A raised floor's pedestals stand 600 mm apart, and this beam ties two of them together and carries the edges of the tiles on both sides.

- Each pedestal head is a 70 mm square plate with an M6 thread 25 mm from its axis, on the beam's line. Other beams meet there at right angles.
- The tiles' bodies hang down on either side, 22 mm apart where they pass the beam's flanks. They need about 0.5 mm of play a side.
- The beam may be up to 38 mm high.
- Its top carries a cushion and the M6 screws' 12 mm heads.
- Spread load: 2,250 N. A point load of 2,950 N at mid-span is shared with the tile's stiff edge.
- Plated, so liquid must drain.
- 800,000 a year.

The tiles fix the width at 21 mm. A closed box 30 mm high with a 1.4 mm wall gives a section modulus of about 1,050 mm3. Between the heads the span is 530 mm, so the spread load makes 2,250 × 530 / 8 / 1,050 = 142 MPa, against 235 for S235. The point load alone would make about 372 MPa, so the beam does depend on the tile's edge; that needs a test.

The length of 570 mm ends each beam 15 mm from the axis, and leaves about 6 mm between the corners of crossing beams. Holes of 6.6 mm, 550 mm apart, go through both walls for the screws.

Strip is punched, roll formed, seam welded and cut off: one section with no end pieces, as 800,000 a year asks. The open ends drain the plating bath.

CAD program (CadQuery, mm):

```python
"""Stringer."""

import cadquery as cq

MODULE = 600
STRINGER_L, STRINGER_W, STRINGER_H, STRINGER_T, STRINGER_R = 570, 21, 30, 1.4, 1.2
SCREW_HOLE = 6.6
SCREW_OFFSET = 25  # from the pedestal's axis
SCREW_SPAN = MODULE - 2 * SCREW_OFFSET

bore = (
    cq.Workplane("XY", origin=(0, 0, STRINGER_H / 2))
    .box(STRINGER_L, STRINGER_W - 2 * STRINGER_T, STRINGER_H - 2 * STRINGER_T)
    .edges("|X")
    .fillet(STRINGER_R)
)

stringer = (
    cq.Workplane("XY", origin=(0, 0, STRINGER_H / 2))
    .box(STRINGER_L, STRINGER_W, STRINGER_H)
    .edges("|X")
    .fillet(STRINGER_R + STRINGER_T)
    .cut(bore)
    .faces(">Z")
    .workplane(origin=(0, 0, 0))
    .rarray(SCREW_SPAN, 1, 2, 1)
    .hole(SCREW_HOLE)
)

result = stringer
```
